An acoustic speed log of 1.3 kg hangs upright at the bow of an underwater robot, and this piece carries it from above. All positions are from the log's axis, with astern negative. The log's flat top has four M5 threads at ±22.5 mm both ways, 11 mm deep, and a cable plug 22 mm across rises from it at -33 mm. Level with that top is the upper edge of a 12 mm plate, from -81 to -69 mm, with two M5 threads at -75 mm, 20 mm to each side. Two side plates, 70 mm apart, enclose the space from there to -61 mm. Handling shocks reach ten times the log's weight. Six a year are needed, to work submerged.

Since the log's top and the plate's edge are level, a flat sheet joins them without a bend. I laser-cut it from 8 mm 6061-T6, drill the screw holes in a jig, and anodise it.

It is 68 mm wide, which leaves 1 mm to each side plate, and runs from -83 to +32.5 mm. The corners have an 8 mm radius. A 26 mm opening lets the cable plug through with 2 mm all round; a second of the same size lies at +8 mm.

A shock of ten times the weight is about 130 N. At the first opening 42 mm of width remain, and the stress is 130 x 33/448 = 10 MPa. The rear screws matter more, because the sheet pries over the plate's front edge, 6 mm ahead of them: 130 x 69/6/2 = 750 N each, which an M5 takes.

The part in build123d (millimetres):

```python
"""Log roof. Origin on the velocity log's axis."""

import math
from build123d import *

SIDES = (-1, 1)
CLEAR = {3: 3.4, 4: 4.5, 5: 5.5, 6: 6.6, 8: 9}
BOW_PLATE_T = 12
BOW_W = 70
BOW_FRONT = 566
LOG_X = 635
LOG_BOLT = 22.5
LOG_PLUG = -33
LOG_ROOF_T = 8
ROOF_BOLT = 20


def polar(r, angle):
    return r * math.cos(math.radians(angle)), r * math.sin(math.radians(angle))


def corners(dx, dy):
    return [(i * dx, j * dy) for i in SIDES for j in SIDES]


def span(xs, ys, r=0, mode=Mode.ADD):
    """A rectangle between two x and two y."""
    with Locations((sum(xs) / 2, sum(ys) / 2)):
        size = abs(xs[1] - xs[0]), abs(ys[1] - ys[0])
        RectangleRounded(*size, r, mode=mode) if r else Rectangle(*size, mode=mode)


def kinks(sketch, hollow):
    """The sharp corners of a sketch's outline: the hollow ones, or the others."""
    face, found = sketch.sketch_local.face(), []
    for v in face.outer_wire().vertices():
        inside = sum(face.is_inside(Vector(v) + Vector(*polar(0.2, a + 2))) for a in range(0, 360, 10))
        if inside > 19 if hollow else inside < 17:
            found.append(v)
    return found


def blend(sketch, inner, outer):
    """Rounds an outline's hollow corners for the cutter, and its outer ones for the hand."""
    for hollow, radius in ((True, inner), (False, outer)):
        if radius and (found := kinks(sketch, hollow)):
            fillet(found, radius)


back, half = BOW_FRONT - BOW_PLATE_T - LOG_X, BOW_W / 2 - 1
with BuildPart() as roof:
    with BuildSketch() as plate:
        span((back - 2, LOG_BOLT + 10), (-half, half))
        blend(plate, 0, 8)
        with Locations(*corners(LOG_BOLT, LOG_BOLT), *[(back + BOW_PLATE_T / 2, s * ROOF_BOLT) for s in SIDES]):
            Circle(CLEAR[5] / 2, mode=Mode.SUBTRACT)
        with Locations((LOG_PLUG, 0), (8, 0)):
            Circle(13, mode=Mode.SUBTRACT)
    extrude(amount=LOG_ROOF_T)

result = roof.part
```
